The bearing of a spinning spray head needs a cover that holds it in from below and keeps the worst of the spray off it.

Datum: the housing's lower face, 52 mm across. It has three M4 threads at radius 22 mm, at 30°, 150° and 270°. The bearing's outer ring ends flush with this face and is 35 mm outside; its solid rim is 2.5 mm wide. Water pushes it down with 1,390 N, all of which this part must carry.

A 15 mm shaft turns in the middle. Its circlip lies in the first millimetre below the face, and the circlip's lugs swing at up to 10.75 mm radius. The spray bar's hub turns 13.5 mm below the face.

Dirty hot water all around. 100 a year.

Though it looks like a splash guard, this part carries the full water thrust. A flat ring does both jobs, so I have it laser-cut from 3 mm stainless 304, with no bending or machining.

The bore is 23 mm. The circlip's lugs sweep 21.5 mm, so they clear it by 0.75 mm all round, and the plate still covers the whole rim of the bearing's outer ring. The outside is 55 mm, 1.5 mm beyond the housing.

Three 4.5 mm holes take M4 screws, each with 463 N from the water, or 53 MPa over its stress area. Between two screws the plate acts roughly as a beam 38 mm long. At a screw hole 11.5 mm of its width is left, which makes 463 × 38 / 8 / (11.5 × 3² / 6) = 127 MPa. That leaves out some twist, but 304 yields above 200.

With button heads it takes about 5 mm of the 13.5 mm above the bar.

The part in build123d (millimetres):

```python
"""Splash plate. Its underside lies on z = 0; its top, at z = 3, meets the housing's lower face."""

import math
from build123d import *

UP = (Align.CENTER, Align.CENTER, Align.MIN)
CLEAR = {3: 3.4, 4: 4.5, 5: 5.5, 6: 6.6, 8: 9}
HEAD_SCREW_R = 22
SPLASH_D, SPLASH_T, SPLASH_BORE = 55, 3, 23


def polar(r, degrees):
    return (r * math.cos(math.radians(degrees)), r * math.sin(math.radians(degrees)))


HEAD_SCREWS = [polar(HEAD_SCREW_R, 30 + 120 * k) for k in range(3)]

with BuildPart() as plate:
    Cylinder(SPLASH_D / 2, SPLASH_T, align=UP)
    Hole(SPLASH_BORE / 2)
    with Locations(*HEAD_SCREWS):
        Hole(CLEAR[4] / 2)

result = plate.part
```
